At the lower end of a drilling mast a short beam carries the rod clamps. One end carries a bolting flange, the other a flat shoe plate that bears on the ground, 1035 mm away. Measured from the flange, brackets for the breakout cylinder sit on its side at 6 and 181 mm, and two fixed clamp plates at 232 and 407 mm. The clamp plates straddle it with slots 200.4 mm wide and rest on its top, 460 mm below the drill line. The head can pull 92 kN against a clamped rod, and breaking a joint twists the beam with up to 53 kNm. Twenty a year.

Twisting calls for a closed section, and the clamp slots call for one 200 mm wide. A square hollow section 200 x 200 x 10 in S355 gives both without a single long weld.

Twist: 53 kNm / (2 x 190 x 190 x 10) = 73 MPa of shear. Bending: the rod's pull acts 560 mm above the beam's middle, so 92 kN makes 52 kNm, and on a section modulus of 434 cm3 that is 119 MPa, and 13 more along the beam. Together they come to about 180 MPa, roughly half the yield, which leaves something for the welds and for shocks.

The piece is sawn square at both ends to 1035 mm. There are no holes in it: flange and shoe are welded to its ends, brackets and clamp plates to its flat outer faces. The 10 mm wall is also enough to take their fillets without burning through.

CAD program (CadQuery, mm):

```python
"""Foot beam."""

import cadquery as cq

HEAVY = 25
THICK = 20
BEAM = 200
MAST_ENDS = (-5220, 780)


def box_tube(w, h, wall, length):
    """EN 10219 hollow section along z."""
    outer = cq.Workplane("XY").rect(w, h).extrude(length).edges("|Z").fillet(2 * wall)
    inner = (
        cq.Workplane("XY")
        .rect(w - 2 * wall, h - 2 * wall)
        .extrude(length)
        .edges("|Z")
        .fillet(wall)
    )
    return outer.cut(inner)


FOOT_X = (MAST_ENDS[1] + 2 * THICK + HEAVY, 1880)

result = box_tube(BEAM, BEAM, 10, FOOT_X[1] - FOOT_X[0])
```
